This gear makes the last intermediate step in a small wheel drive, and it is a tight fit. All heights are along its 2 mm steel pin, from the middle of the gearbox.

Input: a 10-tooth acetal pinion, module 0.75, 20 degrees, shift +0.2, spanning 0.2 to 5.1. Output: a 20-tooth acetal wheel, same module, shift -0.2, spanning 5.3 to 7.8. Both turn on one axis 11.15 mm from the pin, and each mesh reduces by 2:1.

A crown gear on the same pin ends at 0.8. The housing's boss is at 8.0. The motor's pinion lies crosswise under this gear, 4.6 to 10 mm from the pin, and its top is at 2.1. Nothing may touch it.

Torque at stall is 0.055 N m; speed is about 380 rpm, greased. 80,000 a year.

The wheel of this gear has to pass between two others: the motor pinion, whose top is at 2.1, and the output wheel, which starts at 5.3. I make it 1.5 mm thick, from 2.95 to 4.45, which leaves 0.85 mm on each side for float and tilt. A hub 2 mm high and 4.4 mm across carries it at that level and passes inside the motor pinion's end.

Above it, a 10-tooth pinion runs to 7.85 and covers the output wheel's full 2.5 mm. Here the force is 0.055 N m / 3.75 mm = 14.7 N; with a form factor of 0.2 that is about 39 MPa. Acetal, yielding at about 65 MPa, bears that and moulds in one piece with both sets of teeth.

The bore is 2.15 mm, free on the pin. End play is 0.15 mm at each end. The gates stand in three hollows in the wheel's underside, so no nib reaches toward the motor pinion.

The part in build123d (millimetres):

```python
"""Third gear. Runs on the pin, over the crown gear."""

from math import acos, cos, pi, radians, sin, tan
from build123d import *

DRAFT = 1
LEAN = tan(radians(DRAFT))
LEAD_IN = 0.3
GEAR_PLAY = 0.15
PIN_D = 2
COARSE_MODULE = 0.75
PRESSURE_ANGLE = 20
BACKLASH = 0.15
PINION_TEETH, WHEEL_TEETH = 10, 20
COARSE_SHIFT = 0.2
CLOSING = 0.1                                           # the spindles stand this much closer, since load opens the bearings' play
THIRD_Z = (0.95, 2.95, 4.45, 7.85)                      # hub, wheel, pinion, top
SMALL_HUB_D = 4.4
GATES, GATE_R, DIMPLE_D, DIMPLE_DEPTH = 3, 3.7, 2, 0.4  # a gear's gates lie sunk in its web, off the running faces
ON_BASE = (Align.CENTER, Align.CENTER, Align.MIN)


def polar(r, angle):
    return r * cos(angle), r * sin(angle)


def mouth_of(builder):
    """The edges of the bore in a piece's lowest face."""
    return builder.faces().sort_by(Axis.Z)[0].inner_wires()[0].edges()


def half_tooth(module, teeth, shift, r):
    """Half the angle that an involute tooth takes up at radius r."""
    alpha = radians(PRESSURE_ANGLE)
    there = acos(min(1, module * teeth / 2 * cos(alpha) / r))
    return (pi / 2 + 2 * shift * tan(alpha)) / teeth + tan(alpha) - alpha - tan(there) + there


def gear(module, teeth, shift, z, backlash=0, deeper=CLOSING):
    """Involute outline with a tooth on +x and round roots; its teeth are thinner by its share of the backlash."""
    pitch_r = module * teeth / 2
    tip, root = pitch_r + module * (1 + shift), pitch_r - module * (1.25 - shift) - deeper
    foot = max(pitch_r * cos(radians(PRESSURE_ANGLE)), root + module / 4)
    flank = [(r, half_tooth(module, teeth, shift, r) - backlash / 2 / pitch_r) for r in (foot, (foot + tip) / 2, tip)]
    step = 2 * pi / teeth
    with BuildSketch(Plane.XY.offset(z)) as outline:
        with BuildLine():
            for k in range(teeth):
                rising = [polar(r, k * step - a) for r, a in flank]
                falling = [polar(r, k * step + a) for r, a in flank[::-1]]
                ThreePointArc(*rising)
                Line(rising[-1], falling[0])
                ThreePointArc(*falling)
                ThreePointArc(falling[-1], polar(root, (k + 0.5) * step), polar(foot, (k + 1) * step - flank[0][1]))
        make_face()
    return outline.sketch


def gate_dimples(z):
    """The hollows in the back of a wheel, at level z, in which the nibs of its gates stand."""
    with BuildPart() as dimples:
        with Locations((0, 0, z)), PolarLocations(GATE_R, GATES):
            Cone(DIMPLE_D / 2, DIMPLE_D / 2 - DIMPLE_DEPTH, DIMPLE_DEPTH, align=ON_BASE)
    return dimples.part


def coarse_wheel(z):
    return gear(COARSE_MODULE, WHEEL_TEETH, -COARSE_SHIFT, z, BACKLASH / 2)


levels = THIRD_Z
hub_d = SMALL_HUB_D
wheel_outline = coarse_wheel(THIRD_Z[1])
bore = PIN_D

hub, wheel, pinion, top = levels
with BuildPart() as cluster:
    with Locations((0, 0, hub)):
        Cone(hub_d / 2, hub_d / 2 + (wheel - hub) * LEAN, wheel - hub, align=ON_BASE)
    extrude(wheel_outline, pinion - wheel)
    extrude(gear(COARSE_MODULE, PINION_TEETH, COARSE_SHIFT, pinion, BACKLASH / 2), top - pinion)
    Hole((bore + GEAR_PLAY) / 2)
    chamfer(mouth_of(cluster), LEAD_IN)
    add(gate_dimples(wheel), mode=Mode.SUBTRACT)

result = cluster.part
```
